This part encloses the rod of an outdoor ball screw actuator and keeps its nut from turning. Positions are from the screw's axis, x across and y up.

- It sits between two castings, 321.6 mm apart at their lands. Four M5 screws from each, at x ±24, y 17 and -19, reach up to 11.3 mm in. Lugs with corners at x ±25.75, y 7.75 and -9.75 centre it.
- The nut's sliding guide spans x ±19.35 and y -23.85 to 18.35. Its feet bear 15.55 mm off the centre lines and pass on 14.3 N m when the rod holds 18,000 N on the screw's 5 mm lead. Its magnet pocket rises to y 19.85 at x 1.5 to 8.5.
- A sensor board, 22.4 x 1.6 mm, slides in lengthwise at y 22 to 23.6, open toward the magnet.
- A hood limits the height to y 22.5, or 27.3 within x ±15.8.
- End stop: 2,100 N pull.
- At most 1 kg.
- Mud, -40 to +85 °C.
- 20,000 a year.

Guide track, board slot and screw holes all run lengthwise, so one extruded section can hold them all. It is then sawn to 321.6 mm, tapped and anodised. About 880 mm² of aluminium weighs 880 x 321.6 x 2.7e-6 = 0.76 kg. The same section in steel would weigh 2.2 kg.

- **Track:** 39 mm wide and 42.5 high, which leaves the guide 0.15 mm a side. If only two feet bear, each presses with 14,300 / (2 x 15.55) = 460 N.
- **Screw ports:** four holes are extruded at 4.2 mm, the tapping size for M5, so they need no drilling. Threads go 15 mm deep at both ends.
- **Side bays:** between the ports the inside widens to 52 mm. This leaves 3 mm walls and gives the centring lugs their corners.
- **Board slot:** 23 x 2 mm, over a 19 mm opening through which the magnet faces the board. The slot would break through the flat top at y 21.5, so a ridge rises to 26.5 and leaves 2.5 mm above it.

The model, in FreeCAD:

```python
"""Cover tube."""

import math
import FreeCAD as App
import Part
from FreeCAD import Vector

SQUEEZED = 1.2
FACE_Z = -41
TUBE_W, TUBE_TOP, TUBE_BOTTOM, TUBE_R = 58, 21.5, -27, 5
RIDGE_W, RIDGE_ROOT, RIDGE_Y = 30, 28, 26.5
PORT_X, PORT_YS = 24, (17, -19)
TUBE_WALL, PORT_BOSS, PORT_REACH, PORT_M, PORT_CORE, PORT_THREAD = 3, 4.5, 9, 5, 4.2, 15
PORTS = [(side * PORT_X, y) for y in PORT_YS for side in (1, -1)]
TRACK_X, TRACK_TOP, TRACK_BOTTOM = PORT_X - PORT_BOSS, TUBE_TOP - TUBE_WALL, TUBE_BOTTOM + TUBE_WALL
SLOT_W, SLOT_Y, SLOT_H = 23, 22, 2  # for the sensor board
CAP_Z = -365
TUBE_L = FACE_Z - CAP_Z - 2 * SQUEEZED


def rounds(places, d, z0, z1):
    """Cylinders along Z: d across, from z0 to z1."""
    return [Part.makeCylinder(d / 2, abs(z1 - z0), Vector(x, y, min(z0, z1))) for x, y in places]


def rounded_face(half):
    """Face symmetric about the Y axis, from the (x, y, corner radius) of its right half."""
    corners = half + [(-x, y, r) for x, y, r in reversed(half)]
    points = [Vector(x, y, 0) for x, y, r in corners]
    arcs = []
    for i, p in enumerate(points):
        r = corners[i][2]
        before = (points[i - 1] - p).normalize()
        after = (points[(i + 1) % len(points)] - p).normalize()
        half_angle = before.getAngle(after) / 2
        setback = r / math.tan(half_angle)
        middle = p + (before + after).normalize() * (r / math.sin(half_angle) - r)
        arcs.append((p + before * setback, middle, p + after * setback))
    edges = []
    for i, (start, middle, end) in enumerate(arcs):
        edges.append(Part.Arc(start, middle, end).toShape())
        edges.append(Part.LineSegment(end, arcs[(i + 1) % len(arcs)][0]).toShape())
    return Part.Face(Part.Wire(edges))


def tube_outline():
    return rounded_face([
        (TUBE_W / 2, TUBE_BOTTOM, TUBE_R),
        (TUBE_W / 2, TUBE_TOP, TUBE_R),
        (RIDGE_ROOT / 2, TUBE_TOP, 0.8),  # dovetail ridge
        (RIDGE_W / 2, RIDGE_Y, 0.8),
    ])


def tube_inside():
    return rounded_face([(x, y, 0.4) for x, y in (
        (TRACK_X, TRACK_BOTTOM),
        (TRACK_X, PORT_YS[1] + PORT_REACH),
        (TUBE_W / 2 - TUBE_WALL, PORT_YS[1] + PORT_REACH),
        (TUBE_W / 2 - TUBE_WALL, PORT_YS[0] - PORT_REACH),
        (TRACK_X, PORT_YS[0] - PORT_REACH),
        (TRACK_X, TRACK_TOP),
        (SLOT_W / 2 - 2, TRACK_TOP),
        (SLOT_W / 2 - 2, SLOT_Y),
        (SLOT_W / 2, SLOT_Y),
        (SLOT_W / 2, SLOT_Y + SLOT_H),
    )])


tube = tube_outline().extrude(Vector(0, 0, TUBE_L))
tube = tube.cut(tube_inside().extrude(Vector(0, 0, TUBE_L)))
tube = tube.cut(rounds(PORTS, PORT_CORE, 0, TUBE_L))
tube = tube.cut(rounds(PORTS, PORT_M, 0, PORT_THREAD))
tube = tube.cut(rounds(PORTS, PORT_M, TUBE_L, TUBE_L - PORT_THREAD))

result = tube
Part.show(result)
```
